A sprung wheel drive in a warehouse vehicle moves 10 mm up and down, and its cable loom must be anchored to the moving side so that the plugs feel no pull. The anchor screws to a vertical cast face with two M4 threads, 18 mm apart on a level line. It has to hold a braided loom, 10 mm thick and running parallel to that face, with its middle 42 mm out from the face and 26 mm above the threads. A 60 mm wide motor lies underneath, from 12 mm to 72 mm out, and reaches up to 10 mm above the threads. The air is dry and dusty; 1,600 are needed a year.

The loom has to hang out over a motor from two screws, so an angle with one bend does the job. I laser-cut it from 2 mm galvanised sheet, which needs no finish afterwards, and fold it once. The upright is 29 mm high with two 4.5 mm holes. They lie 21 mm below the top face, so a 10 mm loom on that face has its middle at the 26 mm asked for. The underside is then 19 mm above the threads, 9 mm clear of the motor.

The shelf reaches out 54 mm and is 32 mm wide. Two slots, 8 × 2.5 mm, lie 10 mm apart on either side of the 42 mm line. A cable tie goes down one and up the other, and so closes round the loom at its own width.

CAD program (OpenSCAD, mm):

```openscad
// Loom arm. It reaches over the wheel's servo and takes the suspension's pull off the plugs.
//
// It is drawn upside down: z = 0 is the shelf's top face and z points down, with the threads at z = 21.
// x = 0 lies on the cast face, and x points out from it.

$fn = 96;
eps = 0.01;

SHEET = 2;
DRIVE_MID = 40;
LOOM_ARM_SCREWS = [18, 21];
FREE_4 = 4.5;

LOOM_ARM_FOOT = 54;
LOOM_ARM_HIGH = 29;
LOOM_ARM_WIDE = 32;
LOOM_ARM_TIE = DRIVE_MID + 2;

function polar(radius, angle, about = [0, 0]) =
    about + radius * [cos(angle), sin(angle)];

function circle_of(d, count, start = 0, about = [0, 0]) =
    [for (k = [0 : count - 1]) polar(d / 2, start + k * 360 / count, about)];

// A place whose z runs along x, at a point (y, z).
module across(x, point) {
    translate([x, point[0], point[1]]) rotate([90, 0, 90]) children();
}

module bore(d, deep) {
    translate([0, 0, -deep - eps]) cylinder(d = d, h = deep + 2 * eps);
}

module slot(long, wide) {
    hull()
        for (side = [-1, 1])
            translate([0, side * (long - wide) / 2]) circle(d = wide);
}

// An angle of sheet along y, with its foot on z = 0 and its back on x = 0.
module folded(foot, high, thick, wide) {
    inner = thick;
    outer = inner + thick;
    bend = [outer, outer];
    step = 360 / $fn;

    rotate([90, 0, 0])
        linear_extrude(wide, center = true)
            polygon(concat(
                [[foot, 0], [foot, thick]],
                [for (a = [270 : -step : 180]) polar(inner, a, bend)],
                [[thick, high], [0, high]],
                [for (a = [180 : step : 270]) polar(outer, a, bend)]
            ));
}

difference() {
    folded(LOOM_ARM_FOOT, LOOM_ARM_HIGH, SHEET, LOOM_ARM_WIDE);

    for (p = circle_of(10, 2, 0, [LOOM_ARM_TIE, 0]))
        translate([p[0], p[1], -eps])
            linear_extrude(SHEET + 2 * eps) slot(8, 2.5);

    for (p = circle_of(LOOM_ARM_SCREWS[0], 2, 0, [0, LOOM_ARM_SCREWS[1]]))
        across(SHEET, p) bore(FREE_4, SHEET);
}
```
